Two flat faces of a machine-tool gripper are bolted together and must return to the same place after service; this part locates them, two to a gripper, 600 a year. From the joint plane, each face has a 6.00 mm counterbore 2.0 mm deep at (17.5, 11) and (-17.5, -11) mm from the tool axis, with an M3 screw passing through its centre. A sideways knock of 100 N on the tool may reach the pair, and coolant gets into the joint.

The screw already runs through the middle of each counterbore, so a hollow dowel locates the faces without taking any more room. Turned from stainless 303 bar, it resists the coolant and parts off cleanly.

The outside is 5.97 mm, 0.03 mm under the bore, so it slips in by hand and still holds position. At 3.7 mm long it is 0.3 mm shorter than the two counterbores together. The faces therefore close on each other and not on the sleeve. A 3.4 mm hole clears the screw and leaves a wall of nearly 1.3 mm. With this play one sleeve may touch first and take the whole 100 N; over its section of 18.9 mm² that is about 5 MPa of shear, so the wall is ample. Both ends are chamfered 0.3 mm to find the bores.

The model, in FreeCAD:

```python
"""Mounting sleeve. The origin is the middle of the sleeve, and z runs along its own axis."""

import FreeCAD as App
import Part
from FreeCAD import Vector

M3_CLEAR = 3.4
LEAD = 0.3  # chamfer round the outside of both ends
MOUNT_SLEEVE_D, MOUNT_SLEEVE_DEPTH = 6, 2
SLEEVE_PLAY, SLEEVE_END_GAP = 0.03, 0.3


def sleeve_sizes(seat, depth):
    return seat - SLEEVE_PLAY, 2 * depth - SLEEVE_END_GAP


seat = MOUNT_SLEEVE_D
depth = MOUNT_SLEEVE_DEPTH

d, length = sleeve_sizes(seat, depth)
sleeve = Part.makeCylinder(d / 2, length, Vector(0, 0, -length / 2))
sleeve = sleeve.makeChamfer(LEAD, [e for e in sleeve.Edges if isinstance(e.Curve, Part.Circle)])
sleeve = sleeve.cut(Part.makeCylinder(M3_CLEAR / 2, length + 2, Vector(0, 0, -length / 2 - 1)))

result = sleeve
Part.show(result)
```
